A holding brake is screwed to the inside of a motor's rear shield. Its air gap when released must be 0.3 mm, but the depths of the parts vary from motor to motor. This piece makes up the difference.

- Brake's back: 120 mm outside with a 0.6 mm chamfer, recessed inside 78 mm; three M6 threads on a 90 mm circle.
- Shield: a flat turned seat of 120.05 mm, with holes for the same screws.
- Space between the two: 0.5 mm nominal. The fitter measures it for each motor and needs steps of 0.1 mm.
- The screws clamp through it, and 33 Nm of brake torque passes the joint.
- For 3,000 motors a year.

The thickness has to be chosen at assembly, so I make a flat ring in a set of 0.3, 0.4, 0.5, 0.6 and 0.8 mm. Singly or in pairs these give every 0.1 mm from 0.3 to 1.4 mm, which brings the gap within about 0.05 mm of its target. The ring drawn is the nominal 0.5 mm.

Its outside is 118 mm, just within the brake's chamfer, so it drops into the seat without catching. The 78 mm bore matches the recess. Between them the ring backs nearly the whole of the brake's face, so the screws clamp flat metal and the brake cannot tilt.

Three 6.6 mm holes pass the M6 screws, which also keep the ring in place. Stainless steel 304 is sold as shim strip in such thicknesses. One laser program cuts them all, with no tool to pay for.

CAD program (build123d, mm):

```python
"""Brake shim."""

from math import cos, radians, sin
from build123d import *

CLEAR = {3: 3.4, 4: 4.5, 5: 5.5, 6: 6.6, 8: 9.0}
BRAKE_PCD = 90
BRAKE_SCREWS = 3
BRAKE_RECESS = (78, 5)
SHIM_T, SHIM_OD = 0.5, 118  # one or two of the set 0.3, 0.4, 0.5, 0.6 and 0.8


def polar(r, angle):
    return r * cos(radians(angle)), r * sin(radians(angle))


BRAKE_HOLES = [polar(BRAKE_PCD / 2, 360 / BRAKE_SCREWS * i) for i in range(BRAKE_SCREWS)]

with BuildPart() as part:
    with BuildSketch():
        Circle(SHIM_OD / 2)
        Circle(BRAKE_RECESS[0] / 2, mode=Mode.SUBTRACT)
        with Locations(*BRAKE_HOLES):
            Circle(CLEAR[6] / 2, mode=Mode.SUBTRACT)
    extrude(amount=SHIM_T)

result = part.part
```
